Eight small bearings for one model car, two for each wheel carrier. The carrier is nylon and sits between two steel lugs, on an M4 screw at each end. The front carriers turn up to 30° each way; the rear ones are held straight.

Measure from the carrier's end face. The lug begins 0.3 mm away and is 2.28 mm thick, with a reamed 5.5 mm hole. The screw passes through the hole into a threaded insert that is flush with the end face, and has to be tightened fully. Its head is 7 mm across.

The car's weight passes from lug to end face, and whichever way the carrier moves within its 0.3 mm, nothing may pull on the insert. The side load is up to 120 N on each bearing. Expect damp and grit, with a little grease.

A fully tightened screw would clamp the lug, so the bush has to be a distance piece as well as a bearing. The screw clamps it to the carrier, and it turns with the carrier inside the lug.

Its body is 3.3 mm long. Lug and inner gap take 2.58 mm, so the flange stands 0.7 mm off the lug. When the carrier shifts by its 0.3 mm, 0.4 mm is still left, and the flange never pulls on the insert. The flange is 8 mm across and 0.5 mm thick, wider than the screw's head, and keeps the lug on.

The outside is 5.44 mm, for 0.06 mm of play in the hole, and the bore is 4.1 mm. The side load gives 120/(5.44 x 2.28) = 10 MPa, which suits free-cutting brass against steel. Brass also lets me turn, drill, countersink and part off each bush in one chucking: the flange is at the bar's free end, and the parting tool turns the body behind it.

At the flange the bore has a countersink 4.8 mm across and 0.35 mm deep. The fillet under the screw's head can be 4.7 mm across, 0.3 mm a side more than the bore, so the head would ride on a sharp edge there and not seat flat.

CAD program (build123d, mm):

```python
"""Kingpin bush. z = 0 is the flange's inner face; the body runs from there to the carrier's end face, at z = 3.3."""

from build123d import *

BREAK, RAMP = 0.3, 0.6  # usual edge break, in place of which this bush has its own, and the length of the lead onto a bearing's seat, which it doesn't have
KING_BUSH_D, KING_BUSH_L, KING_FLANGE_D, KING_FLANGE = 5.5, 3.3, 8, 0.5
KING_SINK_D = 4.8  # 45 degree countersink at the flange, which clears the fillet under the screw's head


def outline(points, radius=0.0):
    """A sketch of a polygon with its corners rounded."""
    area = sum(a[0] * b[1] - a[1] * b[0] for a, b in zip(points, [*points[1:], points[0]]))
    with BuildSketch() as sketch:
        Polygon(*(points if area > 0 else points[::-1]), align=None)
        if radius:
            fillet(sketch.vertices(), radius)
    return sketch.sketch


def stepped(start, *steps, edge=BREAK, bore=False):
    """(radius, z) along a shaft or bore of steps (diameter, z of its end), with the sharp edges broken."""
    points, sign = [], -1 if bore else 1
    for k, (d, end) in enumerate(steps):
        r, z = d / 2, steps[k - 1][1] if k else start
        before, after = (sign * (r - steps[n][0] / 2) if 0 <= n < len(steps) else 9 for n in (k - 1, k + 1))
        points += [(r - sign * edge, z), (r, z + edge)] if before > 2.5 * edge > 0 else [(r, z + RAMP * (-0.1 < before < 0))]
        points += [(r, end - edge), (r - sign * edge, end)] if after > 2.5 * edge > 0 else [(r, end - RAMP * (-0.1 < after < 0))]
    return points


KING_BUSH_OUTSIDE = stepped(-KING_FLANGE, (KING_FLANGE_D, 0), (KING_BUSH_D - 0.06, KING_BUSH_L), edge=0.1)
KING_BUSH_BORE = [(KING_SINK_D / 2, -KING_FLANGE), *stepped((KING_SINK_D - 4.1) / 2 - KING_FLANGE, (4.1, KING_BUSH_L), edge=0)]
outside = KING_BUSH_OUTSIDE
bore = KING_BUSH_BORE

inside = list(bore) or [(0, outside[0][1]), (0, outside[-1][1])]
with BuildPart() as body:
    with BuildSketch(Plane.XZ):
        add(outline([*outside, *inside[::-1]]))
    revolve(axis=Axis.Z)

result = body.part
```
